- Joins a swivelling garden-hose nut to the fixed inlet fitting of a pressure washer, and leads the water through.
- Datum: the fitting's outer face. Behind it is a smooth brass bore, 14 mm in diameter and 11 mm deep, with a chamfered mouth; a 9 mm passage goes on.
- The hose nut must turn freely in front of that face. Its inner lip is 3.8 mm thick with a 17.3 mm hole, and the space ahead of the lip is 24.5 mm across.
- A rubber washer, 13 x 25 x 2.8 mm, seals against the part's outer end.
- Cold water to 40 °C and 0.8 MPa, which pushes the part outward with 123 N.
- Never taken apart in service.
- 60,000 a year.

Since it is never dismantled, a press fit will do: 14.04 mm in the 14 mm bore, 10 mm deep, with a 1 mm lead from 13 mm. The press holds and an O-ring seals. Its groove is 11.6 mm in diameter and 2 mm wide, which leaves 1.2 mm for a 1.5 mm cord, a squeeze of 20%.

Ahead of the fitting a 17 mm neck, 4.5 mm long, carries the nut's 3.8 mm lip with 0.7 mm to spare, so the nut spins. A 23 mm flange, 2.5 mm thick, keeps the nut on and gives the washer its seat. Tightening a hose squeezes washer and flange against the nut's lip, so that force never reaches the press fit.

The 8.5 mm bore leaves 1.55 mm of wall under the groove. The part is turned from brass C360, which resists the water and cuts quickly. The nut has to go on before the nipple is pressed in.

The model, in CadQuery:

```python
"""Inlet nipple. z = 0 is its inner end and z runs outward; the fitting's outer face is at z = 10."""

import cadquery as cq

INLET_NIPPLE = [(13, 0), (14.04, 1), (14.04, 10), (17, 10), (17, 14.5), (23, 14.5), (23, 17)]


def bar(outline):
    """A solid round piece from its outside line."""
    points = [(0, outline[0][1]), *[(d / 2, z) for d, z in outline], (0, outline[-1][1])]
    return cq.Workplane("XZ").polyline(points).close().revolve(360, (0, 0, 0), (0, 1, 0))


def groove(d, z, width):
    return cq.Workplane("XY", origin=(0, 0, z)).circle(d / 2 + 7).circle(d / 2).extrude(width)


result = (
    bar(INLET_NIPPLE)
    .cut(groove(11.6, 3, 2))
    .faces(">Z")
    .workplane(origin=(0, 0, 17))
    .hole(8.5)
)
```
